- Front operating panel of a two-station benchtop machine, 950 wide.
- For each station: five 19 mm push buttons and one 16 mm emergency stop, read and pressed from above by a seated operator; two mains rockers (28 × 22 cut-outs) and a D-sub 9 socket, which should be hard to knock.
- Switches reach up to 32 behind the panel.
- Datum: centre line x = 0, base underside z = 0. The deck's front edge is at y -246, its top at z 120. The floor starts at y -261.
- End blocks fill x 445 to 475 on each side and can be shaped to suit. They have M4 threads from below at x ±460, y -284 and -270.
- Neither the panel nor its switches may stand further forward than y -340.
- It needs an earth connection. Flux, wiping with solvent, hands leaning on it.

Buttons want a sloping face and rockers a sheltered one, so I fold both into one sheet: 1.5 mm steel, laser-cut, bent and powder-coated. The top continues the deck at z 120, then slopes down at 45 degrees for 61 mm. Below its nose the front steps back 14 mm, and rockers and sockets sit in that recess, behind the nose. The top ends at y -247, 1 mm short of the deck, as the bottom flange does at the floor. Carried on to y -246 it would touch the deck, with no room for the coat or for the scatter of five bends.

Buttons stand 50 mm apart, from 162 to 412 mm on each side of the middle. The stop takes the fifth place, at 362, only 83 mm from the end block. That matters because the sheet is an open section held at its ends by four M4 screws from below. It resists a push near the ends well, while the middle will twist a little under a leaning hand. The innermost buttons, 283 mm from the end blocks, share most of that twist. I accept it, as a finger pushes far less hard than a leaning hand.

A hole in the bottom flange takes the earth stud. The hole and the inside face round it are masked from the powder, so that stud and washer meet bare steel.

The model, in build123d:

```python
"""Console."""

import math
from build123d import *

RIGHT = (1, 0, 0)
BACK = (0, 1, 0)
UP = (0, 0, 1)
CLEARANCE = {3: 3.4, 4: 4.5, 5: 5.5, 8: 9}
SUNK_HEAD = {3: 6.72, 4: 8.96}  # ISO 10642
COUNTERBORE = {3: (6, 3), 4: (8, 4.2), 5: (9.5, 6), 8: (14, 8.2)}
DRILL_POINT = 0.3  # of the diameter
THIN = 1.5
REAM_STOCK, REAM_RUN_OUT = 0.2, 0.5
HALF_WIDTH = 475
BASE_H = 120
DECK_Y = (-246, 308)
POST_W = 30
POST_X = HALF_WIDTH - POST_W / 2
NOSE_Y, NOSE_Z, CHIN_Y, BROW_Y, CONSOLE_FOOT_Y = -310, 55, -296, -267, -262
SLOPE_RUN = BROW_Y - NOSE_Y  # the panel slopes at 45 degrees
DECK_GAP = 1  # for the coat and the scatter of five bends
CONSOLE = [(DECK_Y[0] - DECK_GAP, BASE_H), (BROW_Y, BASE_H), (NOSE_Y, BASE_H - SLOPE_RUN), (NOSE_Y, NOSE_Z), (CHIN_Y, NOSE_Z), (CHIN_Y, 0), (CONSOLE_FOOT_Y, 0)]
CONSOLE_SCREWS = [(x, y, 0) for x in (-POST_X, POST_X) for y in (-284, -270)]
PANEL_FIRST, PANEL_PITCH, PANEL_PLACES, STOP_PLACE = 162, 50, 6, 4
BUTTON_HOLE, STOP_HOLE = 19.2, 16.2
ROCKER_X, ROCKER_Z, ROCKER_CUT = {"green": 314, "red": 396}, 22, (28, 22)  # KCD4 cut-out
DSUB_X = 50
DSUB_Z = 24
DSUB_CUT = (20, 11)
DSUB_PITCH = 25
CONSOLE_STUD = (-20, -280)


def about(size, middle=0):
    return (middle - size / 2, middle + size / 2)


def facing(point, way):
    """A place at point whose z runs along way."""
    return Plane(origin=tuple(point), z_dir=tuple(way)).location


def outline(corners):
    """A face through corners (u, v), or (u, v, radius) where one is rounded."""
    spots, pieces = [Vector(*c[:2]) for c in corners], []
    for k, (p, corner) in enumerate(zip(spots, corners)):
        radius = corner[2] if len(corner) > 2 else 0
        if radius:
            a, b = (spots[k - 1] - p).normalized(), (spots[(k + 1) % len(spots)] - p).normalized()
            half = math.acos(a.dot(b)) / 2
            pieces.append((p + a * (radius / math.tan(half)), p + (a + b).normalized() * (radius / math.sin(half) - radius), p + b * (radius / math.tan(half))))
        else:
            pieces.append((p,))
    edges = [Edge.make_three_point_arc(*piece) for piece in pieces if len(piece) == 3]
    edges += [Edge.make_line(a[-1], b[0]) for a, b in zip(pieces, pieces[1:] + pieces[:1]) if (a[-1] - b[0]).length > 1e-6]
    face = Face(Wire(edges))
    return face if face.normal_at().Z > 0 else -face


def prism(axis, corners, span, mode=Mode.ADD):
    """Extrudes an outline, in (y, z), (x, z) or (x, y), over span along X, Y or Z."""
    plane = {"X": Plane.YZ.offset(min(span)), "Y": Plane.XZ.offset(-max(span)), "Z": Plane.XY.offset(min(span))}[axis]
    with BuildSketch(plane) as sketch:
        add(outline(corners))
    extrude(sketch.sketch, amount=abs(span[1] - span[0]), dir=plane.z_dir, mode=mode)


def fold_section(path, t, r):
    """The section of a sheet that lies to the left of path, with inside radius r at each bend."""
    spots = [Vector(*p) for p in path]
    ways = [(b - a).normalized() for a, b in zip(spots, spots[1:])]
    near, far = [], []
    for p, a, b in zip(spots, ways[:1] + ways, ways + ways[-1:]):
        q, turn = p + Vector(-a.Y - b.Y, a.X + b.X) * (t / (1 + a.dot(b))), a.cross(b).Z
        radii = (0, 0) if abs(turn) < 1e-9 else (r + t, r) if turn > 0 else (r, r + t)
        near.append((p.X, p.Y, radii[0]))
        far.append((q.X, q.Y, radii[1]))
    return near + far[::-1]


def folded(axis, path, t, span, r=None):
    prism(axis, fold_section(path, t, r or t), span)


def hole(spots, way, d, depth, blind=False, thread=0, thread_depth=0, seat=None, sink=0, ream=False):
    """Holes from spots along way: d to depth, with a thread, a counterbore (d, depth) or a countersink at the mouth."""
    steps = [(size, deep) for size, deep in (seat or (0, 0), (thread, thread_depth), (d, depth)) if size]
    steps += [(d - REAM_STOCK, depth + REAM_RUN_OUT)] * (ream and blind)
    profile, z = [(0, 0)], 0
    for size, deep in steps:
        if deep > z:
            profile += [(size / 2, z), (size / 2, deep)]
            z = deep
    if sink:
        profile[1:2] = [(sink / 2, 0), (profile[1][0], sink / 2 - profile[1][0])]
    profile.append((0, z + blind * DRILL_POINT * steps[-1][0]))
    tool = Solid.revolve(Face(Wire.make_polygon([(r, 0, z) for r, z in profile])), 360, Axis.Z)
    with Locations(*[facing(p, way) for p in spots]):
        add(tool, mode=Mode.SUBTRACT)


def cleared(spots, way, m, depth, head=None):
    """Clearance holes, counterbored for a "cap" head or countersunk for a "sunk" one."""
    hole(spots, way, CLEARANCE[m], depth, seat=COUNTERBORE[m] if head == "cap" else None, sink=SUNK_HEAD[m] if head == "sunk" else 0)


def windows(plane, spots, size, depth, r=0.5):
    with BuildSketch(plane) as sketch:
        with Locations(*spots):
            RectangleRounded(*size, r)
    extrude(sketch.sketch, amount=depth, dir=-plane.z_dir, mode=Mode.SUBTRACT)


def front_at(y):
    return Plane.XZ.offset(-y)


PANEL = Plane(origin=(0, (BROW_Y + NOSE_Y) / 2, BASE_H - SLOPE_RUN / 2), x_dir=RIGHT, z_dir=(0, -1, 1))


def panel_places(hand, stop):
    return [hand * (PANEL_FIRST + k * PANEL_PITCH) for k in range(PANEL_PLACES) if (k == STOP_PLACE) == stop]


with BuildPart() as part:
    folded("X", CONSOLE, THIN, about(2 * HALF_WIDTH))
    for hand in (-1, 1):
        windows(front_at(CHIN_Y), [(hand * x, ROCKER_Z) for x in ROCKER_X.values()], ROCKER_CUT, THIN)
        windows(front_at(CHIN_Y), [(hand * DSUB_X, DSUB_Z)], DSUB_CUT, THIN, 2)
        hole([(x, CHIN_Y, DSUB_Z) for x in about(DSUB_PITCH, hand * DSUB_X)], BACK, 3.2, THIN)
        for stop, d in ((False, BUTTON_HOLE), (True, STOP_HOLE)):
            hole([PANEL.from_local_coords((x, 0, 0)) for x in panel_places(hand, stop)], -PANEL.z_dir, d, THIN)
    cleared(CONSOLE_SCREWS, UP, 4, THIN)
    hole([(*CONSOLE_STUD, 0)], UP, 4, THIN)

result = part.part
```
